The flat back of a car's six-rib belt, 21.4 mm wide, runs on this part at up to 45 m/s and loads it with up to 550 N. Heights are from the engine's face: the belt's middle is at 84.2 mm, and a sealed ball bearing, 40 mm outside and good for 12,000 rpm, lies from 79 to 91 mm. Behind, the arm that carries the bearing has a disc 44.6 mm across whose face is at 76.5 mm and curves up to 77.5 mm from 18.8 mm radius outward; from 26 mm radius outward the arm reaches no higher than 70 mm. In front, a 38 mm dust cover starts at 92 mm at its rim. The belt needs at least 65 mm of diameter, and a socket on a nearby bolt allows 86 mm. Bearing and running surface must stay together from −40 to 120 °C, in salt and dust. Make 200,000 a year.

At 45 m/s a 65 mm pulley would turn at 13,200 rpm, beyond the bearing. I choose 76 mm, which gives 11,300 rpm and stays clear of the socket.

Deep drawing in 1.8 mm DC01 steel makes rim and hub from one blank. The rim is drawn first, then the hub is drawn back inside it, so the bearing sits under the belt, 0.8 mm from its middle. The part is 25 mm wide. The rounded front edge takes 3.6 mm of that and leaves a flat of 21.4 mm: the belt's width, with no margin.

The seat is bored to 39.97 mm for a press fit on the outer ring. A lip with a 34 mm hole stops the ring at the back, and at the front the seat's mouth is staked 0.5 mm inward over it, so heat cannot let it creep out. The lip's back is at 77.2 mm, 0.7 mm from the arm's disc, a narrow path for dirt. A black electrocoat protects everything but the seat.

The part in OpenSCAD (millimetres):

```openscad
// Pulley.

$fn = 96;

PULLEY_R = 38;
PULLEY_W = 25;  // its flat is as wide as a 6PK belt
PULLEY_T = 1.8;
PULLEY_Z = 73.5;
PULLEY_BEND = 1.8;
BEARING_D = 40;
BEARING_W = 12;
BEARING_Z = 79;
SEAT_D = BEARING_D - 0.03;  // 40 P7
SEAT_ROOT = 0.4;
DRAWN_R = 19.8;
HUB_BEND = 3;
LIP_R = 17;
LIP_BEND = 1;
STAKE_W = 0.5;
STAKE_H = 0.7;
STAKE_CUT = 0.1;
COVER_Z = BEARING_Z + BEARING_W;

inner = SEAT_D / 2 - STAKE_W;
outer = SEAT_D / 2 + STAKE_CUT;
top = COVER_Z + STAKE_H;
front = PULLEY_Z + PULLEY_W;

function direction(a, b) = let (d = [b.x - a.x, b.y - a.y]) d / norm(d);

// The arc that rounds the square corner p between its neighbours a and b
function bend(a, p, b, radius) =
    let (u = direction(p, a), v = direction(p, b), steps = ceil($fn / 4))
    [for (i = [0 : steps])
        let (angle = 90 * i / steps)
        [p.x, p.y] + radius * ((1 - sin(angle)) * u + (1 - cos(angle)) * v)];

// A half section about Z. Corners are [r, z], or [r, z, radius] where they are rounded.
module section(corners) {
    n = len(corners);
    polygon([for (i = [0 : n - 1])
        let (p = corners[i])
        each len(p) == 2 ? [p] : bend(corners[(i + n - 1) % n], p, corners[(i + 1) % n], p[2])]);
}

module pulley_pressing() {
    t = PULLEY_T;
    section([
        [0, BEARING_Z - t],
        [DRAWN_R + t, BEARING_Z - t, LIP_BEND + t],
        [DRAWN_R + t, front - t, HUB_BEND],
        [PULLEY_R - t, front - t, PULLEY_BEND],
        [PULLEY_R - t, PULLEY_Z],
        [PULLEY_R, PULLEY_Z],
        [PULLEY_R, front, PULLEY_BEND + t],
        [DRAWN_R, front, HUB_BEND + t],
        [DRAWN_R, BEARING_Z, LIP_BEND],
        [0, BEARING_Z]
    ]);
}

module bored_pulley() {
    difference() {
        pulley_pressing();
        // Seat for the 6203 bearing
        section([
            [0, PULLEY_Z],
            [LIP_R, PULLEY_Z],
            [LIP_R, BEARING_Z],
            [SEAT_D / 2, BEARING_Z, SEAT_ROOT],
            [SEAT_D / 2, front],
            [0, front]
        ]);
    }
}

// A ring punch stakes the skin of the seat's mouth down on the bearing
module stake() {
    section([[inner, COVER_Z], [outer, COVER_Z], [outer, top], [inner, top]]);
}

module punch() {
    section([[0, top], [outer, top], [outer, front], [0, front]]);
}

rotate_extrude()
    difference() {
        union() {
            bored_pulley();
            stake();
        }
        punch();
    }
```
